The drive batteries of a mobile robot must come out downward, so that equipment on its deck can stay in place. Design what carries them. Sizes count from the centre of the hatch in the floor plate, across by along.

- Hatch: 155 x 204 mm.
- Load: two batteries side by side, together 151 x 196 mm and 7.2 kg, on a thin rubber pad. Allow three times their weight for bumps.
- Two webbing straps, 25 mm wide and 1.5 mm thick, go round both batteries, 35 mm to each side of the centre.
- M4 nuts sit above the floor plate at ±96, ±40 mm.
- Other screw heads, 7.6 mm across and 2.2 mm high, stand out below the plate at ±96, ±80 mm. More begin 113 mm to the side.
- Nothing may hang more than 20 mm below the floor plate.
- One per robot, 50 robots a year.

A flat plate does this job and keeps the ground clearance. Three times 7.2 kg is 212 N. Spread over the batteries' 151 mm, midway between screws 192 mm apart, it gives about 6.2 N·m, or some 19 MPa in a plate 3 mm thick and 220 mm long. The sag is about 0.7 mm.

The plate measures 216 x 220 mm, so it laps the hatch all round and lies flat against the floor plate. Four 4.5 mm holes take the screws. Four 10 mm holes let the neighbouring screw heads through; at 2.2 mm high they vanish in the plate's thickness.

The straps pass through four slots of 28 x 4 mm, at the batteries' outer faces, and run under the plate. Batteries and tray so come down as one load. It is lasered from 5052 sheet and needs no bend or thread.

CAD program (CadQuery, mm):

```python
"""Battery tray."""

import cadquery as cq

SIDES = (1, -1)
CLEAR = {3: 3.4, 4: 4.5, 5: 5.5, 6: 6.6, 8: 9}
RAIL_T = 3
WALL_SCREW_X = 96
WALL_FOOT_SCREWS = (-80, 80)
BATTERY = (151, 98, 95)
STRAP_X = 35
STRAP_W = 25
STRAP_T = 1.5
STRAP_SLOT = (STRAP_W + 3, 4)
BATTERY_TRAY = (216, 220)
BATTERY_TRAY_YS = (-40, 40)
HEAD_HOLE = 10


def corners(width, length):
    return [(i * width / 2, j * length / 2) for i in SIDES for j in SIDES]


BATTERY_TRAY_SCREWS = [(s * WALL_SCREW_X, y) for s in SIDES for y in BATTERY_TRAY_YS]
STRAP_SLOTS = corners(2 * STRAP_X, 2 * BATTERY[1] + STRAP_T)

strap_slots = (
    cq.Workplane("XY")
    .pushPoints(STRAP_SLOTS)
    .rect(*STRAP_SLOT)
    .extrude(RAIL_T)
    .edges("|Z")
    .fillet(1)
)

tray = (
    cq.Workplane("XY")
    .box(*BATTERY_TRAY, RAIL_T, centered=(True, True, False))
    .edges("|Z")
    .fillet(6)
    .faces(">Z")
    .workplane(origin=(0, 0, 0))
    .pushPoints(BATTERY_TRAY_SCREWS)
    .hole(CLEAR[4])
    .faces(">Z")
    .workplane(origin=(0, 0, 0))
    .pushPoints([(s * WALL_SCREW_X, y) for s in SIDES for y in WALL_FOOT_SCREWS])
    .hole(HEAD_HOLE)
    .cut(strap_slots)
)

result = tray
```
